- Body of a wedge grip that holds flat samples in a tensile tester, at up to 10 kN.
- Datum: the centre of its rear face; z runs towards the sample, and the nose is at z = 112 mm.
- A stem threaded M24 x 1.5 enters 16 mm on the axis.
- Two jaws, 39.7 mm wide, lie from z = 70 to the nose. Their backs slope at 15° and stand 13 mm off the axis at the nose. Below z = 76 the backs are bevelled, by 6 mm at the heel. They draw back 15 mm. Greased friction is 0.1.
- A 16 mm pusher slides on the axis behind them.
- A hand lever turns on a 5 x 24 mm pin, 17.5 mm to one side at z = 34.5. It swings ±22°. Its inner arm is 20 mm with a 10 mm ball; its handle is 12 mm thick.
- Plates on both flat sides keep the jaws in.
- 300 a year.

The tapers multiply the pull. Each jaw takes 5 kN and spreads the body with 5 / tan(15° + 5.7°) = 13 kN. At the pocket's floor each cheek is 18.6 mm thick and 40 mm wide, and bends under about 630 N m. That is some 280 MPa before the corners add theirs, so they have a 6 mm radius.

The lever's slot weakens the web that ties the cheeks. It is 25 mm high, just the sweep of the ball, and leaves 7 mm under the pocket. I estimate 430 MPa there, to be tested.

That calls for 42CrMo4, bought at 30 HRC with a yield of at least 650 MPa. It can be milled in that state, so no later hardening distorts the tapers. Both are finished in one pass to match.

A shallow bed holds the pivot pin, four M4 threads on each side take the plates, and an M5 set screw locks the stem. Chrome plating resists rust and handling.

The model, in FreeCAD:

```python
"""Grip body. z runs from the stem to the nose; the lever comes out toward +x."""

import math

import FreeCAD as App
import Part
from FreeCAD import Vector

PITCH = {3: 0.5, 4: 0.7, 5: 0.8, 6: 1, 8: 1.25, 10: 1.5, 12: 1.75, 16: 2}
CORE = {3: 2.5, 4: 3.3, 5: 4.2, 6: 5, 8: 6.8, 10: 8.5, 12: 10.2, 16: 14}
UP = Vector(0, 0, 1)
RIGHT = Vector(1, 0, 0)
AFT = Vector(0, 1, 0)
SIDES = (-1, 1)
LEVER_PIN = 5
GRIP_H = 112
GRIP_T = 40
STEM_THREAD = 24
STEM_PITCH = 1.5
STEM_IN = 16
WEDGE = 15
MOUTH = 13
POCKET_FLOOR = 54
PIVOT_Z = 34.5
LEVER_SLOT = 25  # just passes the lever's ball: the web above it ties the grip's two cheeks together
PUSHER_D = 16
RETAINER_HOLES = [(s * y, z) for s in SIDES for y, z in ((36, 42), (31, 85))]


def outline(corners):
    """A face at x = -GRIP_T / 2 through corners (y, z), or (y, z, radius) where they are rounded."""
    points, ends, arcs = [Vector(-GRIP_T / 2, c[0], c[1]) for c in corners], [], {}
    for k, (corner, p) in enumerate(zip(corners, points)):
        if len(corner) == 2:
            ends.append((p, p))
            continue
        a = (points[k - 1] - p).normalize()
        b = (points[(k + 1) % len(points)] - p).normalize()
        half, r = a.getAngle(b) / 2, corner[2]
        middle = p + (a + b).normalize() * (r / math.sin(half) - r)
        ends.append((p + a * (r / math.tan(half)), p + b * (r / math.tan(half))))
        arcs[k] = Part.Arc(ends[-1][0], middle, ends[-1][1]).toShape()
    edges = []
    for k, end in enumerate(ends):
        edges.append(Part.LineSegment(ends[k - 1][1], end[0]).toShape())
        if k in arcs:
            edges.append(arcs[k])
    return Part.Face(Part.Wire(edges))


def mirrored(corners):
    """Half an outline, completed across y = 0."""
    return [*corners, *((-c[0], *c[1:]) for c in reversed(corners))]


def bore(d, z0, z1):
    return Part.makeCylinder(d / 2, z1 - z0, Vector(0, 0, z0), UP)


def drill(side, y, z, d, depth):
    """A hole into the face on the +x or -x side."""
    return Part.makeCylinder(d / 2, depth, Vector(side * GRIP_T / 2, y, z), RIGHT * -side)


def tap(side, y, z, m, depth):
    """Blind threads, with the core hole three pitches deeper."""
    return [drill(side, y, z, m, depth), drill(side, y, z, CORE[m], depth + 3 * PITCH[m])]


def slot(centre, length, width, depth, along):
    """A round-ended slot into the +x face."""
    a = along * ((length - width) / 2)
    b = along.cross(RIGHT) * (width / 2)
    tip = along * (length / 2)
    wire = Part.Wire([
        Part.LineSegment(centre - a - b, centre + a - b).toShape(),
        Part.Arc(centre + a - b, centre + tip, centre + a + b).toShape(),
        Part.LineSegment(centre + a + b, centre - a + b).toShape(),
        Part.Arc(centre - a + b, centre - tip, centre - a - b).toShape(),
    ])
    return Part.Face(wire).extrude(RIGHT * -depth)


def taper(z):
    """Half the width of the jaw pocket."""
    return MOUTH + (GRIP_H - z) * math.tan(math.radians(WEDGE))


GRIP_OUTLINE = mirrored([(28, 0), (42, 16), (48, 38), (46, 76, 100), (32, GRIP_H)])
POCKET_OUTLINE = mirrored([(taper(POCKET_FLOOR), POCKET_FLOOR, 6), (MOUTH, GRIP_H)])

face = Vector(GRIP_T / 2, 0, PIVOT_Z)
part = outline(GRIP_OUTLINE).extrude(RIGHT * GRIP_T)
cuts = [
    outline(POCKET_OUTLINE).extrude(RIGHT * GRIP_T),
    bore(STEM_THREAD, 0, STEM_IN),
    bore(STEM_THREAD - STEM_PITCH, 0, STEM_IN + 2.5),
    bore(PUSHER_D, 0, POCKET_FLOOR),
    drill(1, 0, STEM_IN / 2, 5, GRIP_T / 2),  # a set screw keeps the stem in line
    slot(face, LEVER_SLOT, 12.4, GRIP_T / 2 - 4, UP),
    slot(face, 30, LEVER_PIN, LEVER_PIN, AFT),  # bed of the pivot pin
]
for side in SIDES:
    for y, z in RETAINER_HOLES:
        cuts += tap(side, y, z, 4, 9)

for tool in cuts:
    part = part.cut(tool)

result = part.removeSplitter()
Part.show(result)
```
